Inside a flat joint drive, a crossed roller bearing must be held down in its housing. Measure heights from the drive's mounting face. The bearing's outer ring is 76 mm outside and 68 inside, with its top at 10. The housing's 76 mm bore goes on to 10.8 and opens there into a 96 mm seat. A steel ring gear, 79.2 mm inside, lies above, with its underside at 13, and presses on your part.

Six M3 screws on a 90 mm circle and a 4 mm dowel at 44.5 mm radius pass up through the housing, the screws into the motor and the dowel into the gear. The dowel is there to locate the gear only. Seen from the motor, it stands 21 degrees anticlockwise from a screw. In the middle turns a carrier, 64 mm across up to 12.5. The limb can tilt the bearing with about 30 N m. The space is greased. Sixteen pieces a year.

The clamping force has to end on the bearing, so this ring must never bottom in the housing before it bears there. I give it a lip 1 mm high, from 10 to 11, and a flange 2 mm thick above it. The flange then hangs 0.2 mm over the seat's floor at 10.8, and the screws' first pull all goes through the lip. It doesn't stay so. The gear presses from 79.2 mm outward, some 2 mm or more outside the lip's face, which its chamfer ends at 75.3, and tips the flange's rim down until it touches the floor, at about 1.5 kN. Six M3 screws at 1 N m pull some 10 kN. Of the other 8.5 kN the lip, which is nearer to the load than the rim, takes about 70%, so the bearing gets over 7 kN.

The lip is 75.9 mm outside and 71 inside. It bears only on the outer ring and leaves 3.5 mm round the turning carrier. To keep a tilt of 30 N m from lifting a 76 mm ring takes 4 x 30 / 0.076, or about 1.6 kN, so the bearing is held. The lip tips with the flange, so it bears on its outer edge and not on all of its 560 mm²: some 31 N on each millimetre round. At yield a strip 0.11 mm wide carries that, so the edge beds in by a few thousandths of a millimetre and then holds. The flange bends at about 110 MPa, against some 275 that 6061-T6 aluminium yields at, so that is ample.

The flange is 95.7 mm across, loose in the 96 mm seat, because the lip does the centring. Screw holes are 3.4 mm. The dowel's hole is 4.5 mm, so that the pin locates the gear and not this ring. It is turned, then drilled.

The part in CadQuery (millimetres):

```python
"""Bearing cap."""

import math
import cadquery as cq

M3_CLEAR = 3.4
EDGE = 0.4  # lead-in chamfer
ROLLER_D = 76
ROLLER_W = 8
ROLLER_Z = 2
OUTER_SHOULDER = 71
CAP_Z = 11
RING_Z = 13
RING_D = 96
GEAR_SCREW_R = 45
GEAR_SCREW_ANGLE = 15
RING_DOWEL_D, RING_DOWEL_R, RING_DOWEL_ANGLE = 4, 44.5, 36


def sin(angle):
    return math.sin(math.radians(angle))


def cos(angle):
    return math.cos(math.radians(angle))


def polar(radius, angle):
    return radius * cos(angle), radius * sin(angle)


def bolt_circle(radius, count, start=0):
    return [polar(radius, start + 360 * k / count) for k in range(count)]


GEAR_HOLES = bolt_circle(GEAR_SCREW_R, 6, GEAR_SCREW_ANGLE)
RING_DOWEL_HOLE = [polar(RING_DOWEL_R, RING_DOWEL_ANGLE)]
ROLLER_TOP = ROLLER_Z + ROLLER_W

spigot = (
    cq.Workplane("XY", origin=(0, 0, ROLLER_TOP))
    .circle((ROLLER_D - 0.1) / 2)
    .extrude(CAP_Z - ROLLER_TOP)
    .faces("<Z").edges().chamfer(0.3)
)

result = (
    cq.Workplane("XY", origin=(0, 0, CAP_Z))
    .circle((RING_D - 0.3) / 2)
    .extrude(RING_Z - CAP_Z)
    .faces("<Z").edges().chamfer(EDGE)
    .union(spigot)
    .faces(">Z").workplane(origin=(0, 0, RING_Z))
    .hole(OUTER_SHOULDER)
    .pushPoints(GEAR_HOLES).hole(M3_CLEAR)
    .pushPoints(RING_DOWEL_HOLE).hole(RING_DOWEL_D + 0.5)
)
```
